Design the pivot on which a mower's front axle sways. Datum: front face of the slider that carries it; distances run forward.

- The slider has a 12 mm bore, 28 mm deep, behind the datum. The pivot must sit in it without play.
- The axle's hub has two lined bushes with a running bore of 12.04 mm. Over their flanges it measures 38 mm, starting 3 mm ahead of the datum. It must not slide off, and may float by about 0.1 mm.
- Free length ahead of the hub: 10 mm.
- Motion: 10 degrees each way, at every bump.
- Worst load: 47 N m across the axis, when both wheels are stuck and pull against each other.
- The space is closed but can be damp.
- The axle goes on from the front, after the pivot is in the slider.

Yearly need: 60,000.

47 N m in a journal of 11.96 mm makes 47,000 / 168 mm³ = 280 MPa at its root. A soft stainless bar would be near its limit there, and the bush lining wants a hard, smooth partner. So I turn it from 420 stainless, harden it to 48 HRC and grind journal and seat. That also leaves strength for the sharp corner beside the collar.

The seat is 12.04 mm across, a press fit of 0.04 in the slider, and 26 mm long with a tapered lead. A collar 18 mm across and 3 thick stops the pressing at the right depth and is the thrust face for the hub's rear flange.

The journal runs 38.0 mm from the collar to a groove 11.5 mm across and 1.1 wide. A standard 12 mm circlip there keeps the axle on. The clip is 1 mm thick and gives way by 0.1 in its groove, which is all the float that the brief allows: 39.1 - 1 - 38 = 0.1 mm. So the groove starts level with the hub's front flange; 0.1 mm further out, the axle would float by 0.2. A chamfer at the nose leads the bushes on.

CAD program (build123d, mm):

```python
"""Rotating shaft."""

import math
from build123d import *

PIVOT_HALF = 18


def outline(corners, inset=0):
    """A sketch through corners (x, y, radius), moved in by inset."""
    points = [Vector(*c[:2]) for c in corners]
    if sum(a.cross(b).Z for a, b in zip(points, points[1:] + points[:1])) < 0:
        return outline(corners[::-1], inset)
    bends = []
    for k, (point, corner) in enumerate(zip(points, corners)):
        come, go = (point - points[k - 1]).normalized(), (points[(k + 1) % len(points)] - point).normalized()
        turn = math.atan2(come.cross(go).Z, come.dot(go))
        inward = Vector(0, 0, 1).cross(come + go).normalized()
        point += inward * inset / math.cos(turn / 2)
        r = math.copysign(max(corner[2] - math.copysign(1, turn) * inset, 0.4), turn) if corner[2:] and corner[2] else 0
        bends.append((point - come * r * math.tan(turn / 2), point + inward * r * (1 / math.cos(turn / 2) - 1), point + go * r * math.tan(turn / 2)))
    edges = []
    for last, bend in zip(bends[-1:] + bends, bends):
        edges.append(Edge.make_line(last[2], bend[0]))
        if bend[0] != bend[2]:
            edges.append(Edge.make_three_point_arc(*bend))
    return Face(Wire(edges))


def profile(corners):
    """A half section (r, z, radius) to revolve about z."""
    return Plane.XZ * outline(corners)


JOURNAL_END = 2 * PIVOT_HALF + 5  # from the slider's face to the circlip's groove, level with the hub's flange: the clip's play is the axle's float
ROCKER = [(0, -26), (5.4, -26), (6.02, -24.5), (6.02, 0), (9, 0), (9, 3), (5.98, 3), (5.98, JOURNAL_END), (5.75, JOURNAL_END), (5.75, JOURNAL_END + 1.1), (5.98, JOURNAL_END + 1.1), (5.98, JOURNAL_END + 3), (5.3, JOURNAL_END + 4), (0, JOURNAL_END + 4)]

with BuildPart() as shaft:
    revolve(profile(ROCKER), Axis.Z)

result = shaft.part
```
